Design the plate that shows the machine's name on the front of a wet blast cabinet, indoors, where wet gloves and splashes reach it; 40 a year are needed, which justifies no tooling. It lies on an upright, powder-coated steel sheet 3 mm thick, with two M3 threads right through it, 274 mm apart on a level line 972 mm above the floor. The sheet's lower edge is at 870 mm and the cuffs of the glove ports begin at 1,057 mm, and on the sheet's inner side, where rubber gauntlets hang, nothing may stand out.

Nothing loads this plate, so it only has to stay legible in the wet and sit flat. Aluminium 5052 resists water well, and it is painted. Laser cutting needs no tool for 40 a year.

The plate is 290 x 76 mm, which fits easily between the sheet's edge and the glove cuffs. The two 3.4 mm holes lie 8 mm from its ends, at mid-height. The corners are rounded to 2 mm so that they don't catch a glove.

Its thickness of 2 mm suits the screws. An M3 x 5 screw passes 2 mm of plate and fills the 3 mm of thread in the sheet, so its tip ends flush inside the chamber. Under a 1 mm plate the same screw would stand out by 1 mm where the gauntlets hang.

CAD program (OpenSCAD, mm):

```openscad
// Name plate.

$fn = 96;

M3_CLEAR = 3.4;  // hole for an M3 screw to ISO 273
THIN = 2;
BADGE_W = 290;
BADGE_H = 76;
BADGE_HOLES = 274;
BADGE_R = 2;

eps = 0.01;

// A hole from z0 to z1 at each place.
module bore(d, z0, z1, at = [[0, 0]]) {
    for (p = at)
        translate([p[0], p[1], z0 - eps])
            cylinder(d = d, h = z1 - z0 + 2 * eps);
}

// A rectangle about the z axis with corners of radius r, extruded from z0 to z1.
module pad(w, h, z0, z1, r) {
    translate([0, 0, z0])
        linear_extrude(z1 - z0)
            offset(r = r)
                square([w - 2 * r, h - 2 * r], center = true);
}

difference() {
    pad(BADGE_W, BADGE_H, 0, THIN, BADGE_R);
    bore(M3_CLEAR, 0, THIN, [for (side = [-1, 1]) [side * BADGE_HOLES / 2, 0]]);
}
```
